In each pitch joint of a small robot arm the servo's case moves with the link. This part grips the case and carries the next bracket. 9,000 a year.

Datum is the shaft axis: z along the link, y along the shaft.
- Case: z −11.2 to 33.2, x ±11.5, y ±13.5. M2 threads in both y faces at z −9 and 31, x ±9.
- Horn face: a pad 1.2 mm proud, up to x ±7 and z 27.5. Opposite face: plugs at z 15, reaching x ±8.1.
- The next bracket seats at z 35.5 with four M3 screws at x ±5, y ±6. There is no room for nuts behind them.
- The joint turns ±90° between fork ears 37 mm apart. The fork's floor leaves 23 mm from the axis.

The worst joint carries 1.4 N m. A technician must be able to take the servo out to one side.

An open tray folded from 2 mm 5052 sheet wraps the servo on four sides and the back, and leaves one side free to slide it out. It is laser cut and bent four times.

The cheeks are 0.1 mm clear of the case on each side, and the M2 screws close that gap. They are narrow strips that start at x 8.5, just outside the plugs and the pad, with small ears reaching to the screws at x 9. These holes lie too close to the bends to stay true, so they are drilled after folding.

The end flange is tapped M3. Four turns of thread carry about 70 N a screw and need no nut in the 0.3 mm gap to the case. The opposite flange has the same pattern.

Over its screw heads the tray is 34.4 mm wide, inside the 37 mm fork. Its rear corners, where the cheek bends end at x 16.5 and z −13, swing at 21.0 mm, inside the 23 mm that the fork's floor leaves.

The part in build123d (millimetres):

```python
"""Servo cradle."""

from build123d import *

SHEET, BEND_R = 2, 2
KNEE = SHEET + BEND_R
CLEAR = {2: 2.4, 2.5: 2.9, 3: 3.4, 4: 4.5}
BOLTS = [(x, y) for x in (-5, 5) for y in (-6, 6)]  # where one bracket is screwed to the next
SERVO_L = 44.4
SERVO_H = 27
SERVO_NOSE = 11.2
SERVO_FACE = SERVO_H / 2
SERVO_HOLES = [(x, y) for x in (-9, 31) for y in (-9, 9)]
CHEEK_HOLES = [(x, y) for x, y in SERVO_HOLES if y > 0]
SERVO_MID = SERVO_L / 2 - SERVO_NOSE
CENTRE_HOLE = 8
BACK = 16.5
CRADLE_Z = (SERVO_MID - 24.5, SERVO_MID + 24.5)
CRADLE_FIT = 0.1  # a side, so that the servo slides in; its screws close this
CRADLE_Y = SERVO_FACE + CRADLE_FIT + SHEET
CHEEK_X, END_X, END_W, END_NECK = 8.5, -10, 25, 20
BACK_HOLES = [(z, y) for z in (-7, 7) for y in (-5, 5)]


def plane(origin, x, z):
    return Plane(origin=origin, x_dir=x, z_dir=z)


def bend(centre, first, second, width):
    """A right-angle bend of the sheet about centre, between two outward directions."""
    with BuildPart() as p:
        with BuildSketch(plane(centre, first, Vector(first).cross(Vector(second)))):
            Circle(KNEE)
            Circle(BEND_R, mode=Mode.SUBTRACT)
            Rectangle(KNEE, KNEE, align=Align.MIN, mode=Mode.INTERSECT)
        extrude(amount=width / 2, both=True)
    return p.part


def panel(x0, x1, y0, y1, r0=0, r1=0):
    """A rectangle, its corners rounded by r0 at x0 and by r1 at x1."""
    with BuildSketch() as s:
        with Locations(((x0 + x1) / 2, (y0 + y1) / 2)):
            Rectangle(x1 - x0, y1 - y0)
        for side, r in ((0, r0), (-1, r1)):
            if r:
                fillet(s.vertices().group_by(Axis.X)[side], r)
    return s.sketch


def cross(length, height, eye=0):
    """The four-pointed cut-out of the brackets, its long arm along x."""
    with BuildSketch() as s:
        SlotOverall(length, 3.2)
        SlotOverall(height, 3.2, rotation=90)
        if eye:
            Circle(eye / 2)
        fillet(s.vertices().sort_by_distance((0, 0, 0))[: 8 if eye else 4], 1 if eye else min(2.5, height / 2 - 3.3))
    return s.sketch


def holes(points, d):
    with BuildSketch() as s:
        with Locations(*points):
            Circle(d / 2)
    return s.sketch


def joint_face(hole):
    """Cut-outs of a face that is screwed to the next bracket."""
    with BuildSketch() as s:
        add(cross(18, 13), rotation=90)
        add(holes(BOLTS, hole))
    return s.sketch


def end_flange(hole):
    """The flange of a cradle that faces along the link."""
    with BuildSketch() as s:
        add(panel(END_X, BACK - KNEE - 1.5, -END_W / 2, END_W / 2, 3, 1))
        add(panel(0, BACK - KNEE, -END_NECK / 2, END_NECK / 2))
        add(joint_face(hole), mode=Mode.SUBTRACT)
    return s.sketch


(z0, z1), root, flat = CRADLE_Z, BACK - KNEE, CRADLE_Y - KNEE
ears = [(x, z) for z, x in CHEEK_HOLES]
with BuildPart() as p:
    with BuildSketch(plane((BACK, 0, SERVO_MID), (0, 0, 1), (1, 0, 0))):
        Rectangle(z1 - z0 - 1, 2 * flat)
        with GridLocations(z1 - z0, 0, 2, 1):
            Rectangle(2 * KNEE, END_NECK + 2.4, mode=Mode.SUBTRACT)
        add(cross(24, 14, CENTRE_HOLE) + holes(BACK_HOLES, 2.5), mode=Mode.SUBTRACT)
    extrude(amount=-SHEET)
    with BuildSketch(Plane.XZ.offset(CRADLE_Y - SHEET)):
        add(panel(CHEEK_X, root, z0 + 0.5, z1 - 0.5))
        for (x, z), end in zip(ears, (z0 + 0.5, z1 - 0.5)):
            add(panel(x - 3.5, root, *sorted((end, z + (3 if z < 0 else -3))), 2.5))
        add(holes(ears, CLEAR[2]), mode=Mode.SUBTRACT)
    cheek = extrude(amount=SHEET)
    mirror(cheek, about=Plane.XZ)
    for side, z in ((-1, z0), (1, z1)):
        add(bend((root, side * flat, SERVO_MID), (1, 0, 0), (0, side, 0), z1 - z0 - 1))
        add(bend((root, 0, z - side * KNEE), (1, 0, 0), (0, 0, side), END_NECK))
        extrude(Pos(0, 0, z) * end_flange(3), amount=SHEET, dir=(0, 0, -side))

result = p.part
```
